Seals a cable hood to the front wall of an indexer's motor cover. The origin is the centre of the cable window; x across, z up.

- Window through both parts: 150 × 76 mm, 10 mm corner radii.
- Hood base, 2 mm sheet: x from −106 to 106, z from −74 to 67. Its upper left corner is cut away left of x = −87.5 and above z = 61.
- M5 screws at x = −78, 0 and 78, z = 59.5; at x = ±99.5, z = −65 and −2; and at (0, −65).
- An air elbow, 14 mm across, stands at (−96.5, 70).
- The cover wall ends at x = −110 (above z = 37) and 112, and z = 79.
- The joint closes to 0.8 mm.
- Coolant and oil outside, live connectors inside. 400 a year.

Coolant carries oil, so the sheet is NBR. It is 1 mm thick and closes to 0.8 mm, a squeeze of 20%.

The gasket is one piece, with no joints to leak. It stands 3 mm past the hood base everywhere but at the cut-out, which lets a fitter see that it lies straight, and still ends inside the cover wall. At the upper left it follows the base's cut-out exactly, 2 mm clear of the air elbow.

Between window and edge the rubber is at least 30 mm wide, so the eight 5.5 mm screw holes sit well inside it. The screws are up to 99.5 mm apart along the bottom, on a base of only 2 mm sheet. That is the edge to watch in a splash test.

The part in FreeCAD (millimetres):

```python
"""Hood gasket. The centre of the cable window, the brief's origin, is at x = 300, y = 186 here; the brief's z runs along y."""

import FreeCAD as App
import Part
from FreeCAD import Vector

CLEAR = {3: 3.4, 4: 4.5, 5: 5.5, 6: 6.6, 8: 9}


def grid(us, vs):
    return [(u, v) for u in us for v in vs]


def rounded(corners):
    """The face of a square-cornered outline; a third number is its corner's radius."""
    points = [Vector(u, v, 0) for u, v, r in corners]
    arcs = []
    for i, (u, v, r) in enumerate(corners):
        corner = points[i]
        back = (points[i - 1] - corner).normalize()
        ahead = (points[(i + 1) % len(points)] - corner).normalize()
        centre = corner + (back + ahead) * r
        middle = centre - (back + ahead).normalize() * r
        arcs.append((corner + back * r, middle, corner + ahead * r))
    edges = []
    for i, (start, middle, end) in enumerate(arcs):
        edges.append(Part.Arc(start, middle, end).toShape())
        edges.append(Part.LineSegment(end, arcs[(i + 1) % len(arcs)][0]).toShape())
    return Part.Face(Part.Wire(edges))


GASKET_T = 1
LINE_Z = 256
CLIP_DROP = 10.5
VALVE_X = 203.5
HOOD_X = 300
BASE_HALF, BASE_BOTTOM, BASE_TOP, CABLE_WINDOW, CABLE_WINDOW_Z = 106, 112, 253, (150, 76), 186
CLIP_XS = (HOOD_X - 78, HOOD_X, HOOD_X + 78)
CLIP_PLACES = grid(CLIP_XS, (LINE_Z - CLIP_DROP,))
BASE_PLACES = grid((HOOD_X - 99.5, HOOD_X + 99.5), (121, 184)) + [(HOOD_X, 121)]


def rectangle(centre, size, r):
    return [(centre[0] + i * size[0] / 2, centre[1] + j * size[1] / 2, r) for i, j in ((-1, -1), (1, -1), (1, 1), (-1, 1))]


WINDOW = rectangle((HOOD_X, CABLE_WINDOW_Z), CABLE_WINDOW, 10)


def base_outline(more=0):
    x0, x1, z0, z1, notch_x, notch_z = HOOD_X - BASE_HALF - more, HOOD_X + BASE_HALF + more, BASE_BOTTOM - more, BASE_TOP + more, VALVE_X + 9, LINE_Z - 9
    return [(x0, z0, 3), (x1, z0, 3), (x1, z1, 3), (notch_x, z1, 2), (notch_x, notch_z, 3), (x0, notch_z, 3)]


outline = base_outline(3)
t = GASKET_T
places = CLIP_PLACES + BASE_PLACES
d = CLEAR[5]
window = WINDOW

part = rounded(outline).extrude(Vector(0, 0, t))
part = part.cut(rounded(window).extrude(Vector(0, 0, t)))
for u, v in places:
    part = part.cut(Part.makeCylinder(d / 2, t, Vector(u, v, 0)))

result = part
Part.show(result)
```
